Two cranked arms carry the working head of a sludge robot. Each is joined from a forearm and this rear piece, which runs from the crank back to the pivot. Take the pivot's axis as datum.

- The crank lies 274 mm forward and 55 mm up. From there the forearm, a 40 x 60 mm tube with 4 mm wall, drops forward at 53 degrees to the horizontal. It stands with its 60 mm side in the plane of lifting.
- At the pivot sits a round bearing boss, 45 mm outside and 48 mm long across the arm, to be held rigidly.
- Worst load, with the head caught near the top of its lift at full cylinder pull: turned back into the position above, the pivot pushes this piece forward with 12.8 kN and down with 1.9 kN.
- The chassis side stands 32 mm outboard of the arm's middle.
- Hosed down and used in sewage; 80 wanted a year.

The greatest bending is at the crank: 12.8 kN x 55 mm + 1.9 kN x 274 mm = 1.2 kN m. Box tube of 40 x 60 x 4 mm in S355 has a section modulus of about 10,700 mm³, so it bends at 115 MPa, and thrust adds 17 MPa. It also matches the forearm wall to wall, which lets the weld run all round the joint.

The arm turns through 64 degrees at the crank. Cutting both tubes at half of that, 32 degrees, gives two equal faces. A saw does this without a bending tool, and a bend in this tube would flatten its walls.

At the pivot a 45.2 mm hole is milled straight through both sides. The boss passes through and is welded at each side, where it stands out 4 mm. Above and below the hole 7 mm of side wall remain, and the tube runs on 36 mm past the axis to close round the boss. Inside the tube 3.5 mm stay free above and below the boss: through an open rear end, hosing would drive sewage past it and up over the crank into the forearm, where it would stay and rust the arm from within. A cap of 4 mm plate therefore closes this end, and is welded all round. At 36 x 56 mm it is 2 mm smaller than the tube on every side, which leaves a ledge for the weld.

The part in CadQuery (millimetres):

```python
"""Rear arm, drawn from the crank: z runs along the tube to the pivot, and +y is its upper side."""

import math
import cadquery as cq

TUBE_R = 6
PIVOT = (590, 415)
ARM = (40, 60)
ARM_WALL = 4
KNEE = (316, 470)
ARM_TAIL = 36
BOSS_D = 45
FOOT = (88, 80, 12)
BEAM_T = 10
AUGER, HEAD_LEAN = (20, 225), 22
HOOD_TOP = 146
HOOD_BACK = 140
HOOD_BEVEL = 58


def tan(degrees):
    return math.tan(math.radians(degrees))


def heading(start, end):
    return math.degrees(math.atan2(end[1] - start[1], end[0] - start[0]))


def rounded_bar(z, width, height, radius, length):
    return (
        cq.Workplane("XY", origin=(0, 0, z))
        .rect(width - 2 * radius, height - 2 * radius)
        .offset2D(radius)
        .extrude(length)
    )


HEAD = cq.Location((0, *AUGER), (-HEAD_LEAN, 0, 0))
BEVEL = HEAD * cq.Location((0, HOOD_BACK - HOOD_BEVEL / 2, HOOD_TOP - HOOD_BEVEL / 2), (-45, 0, 0))  # the hood's bevelled back
ARM_FOOT = (BEVEL * cq.Location((0, 0, BEAM_T + FOOT[2]))).toTuple()[0][1:]
FORE_SLOPE, REAR_SLOPE = heading(ARM_FOOT, KNEE), heading(KNEE, PIVOT)
REAR_L = math.dist(KNEE, PIVOT)
KNEE_MITRE = (FORE_SLOPE - REAR_SLOPE) / 2


def mitred_tube(length, start, end):
    """An arm's box section along z; each cut moves by tan(mitre) for each millimetre toward +y."""
    half = ARM[1]
    width, height = ARM
    bore = rounded_bar(-half, width - 2 * ARM_WALL, height - 2 * ARM_WALL, TUBE_R - ARM_WALL, length + 2 * half)
    mitres = (
        cq.Workplane("YZ")
        .polyline([
            (-half, -half * tan(start)),
            (half, half * tan(start)),
            (half, length + half * tan(end)),
            (-half, length - half * tan(end)),
        ])
        .close()
        .extrude(half, both=True)
    )
    return rounded_bar(-half, width, height, TUBE_R, length + 2 * half).cut(bore).intersect(mitres)


# the welded cap; its edge lies on the middle of the tube's wall
cap = rounded_bar(REAR_L + ARM_TAIL, ARM[0] - ARM_WALL, ARM[1] - ARM_WALL, TUBE_R - ARM_WALL / 2, ARM_WALL)
boss_hole = cq.Workplane("YZ").center(0, REAR_L).circle((BOSS_D + 0.2) / 2).extrude(ARM[0], both=True)

result = mitred_tube(REAR_L + ARM_TAIL, -KNEE_MITRE, 0).union(cap).cut(boss_hole)
```
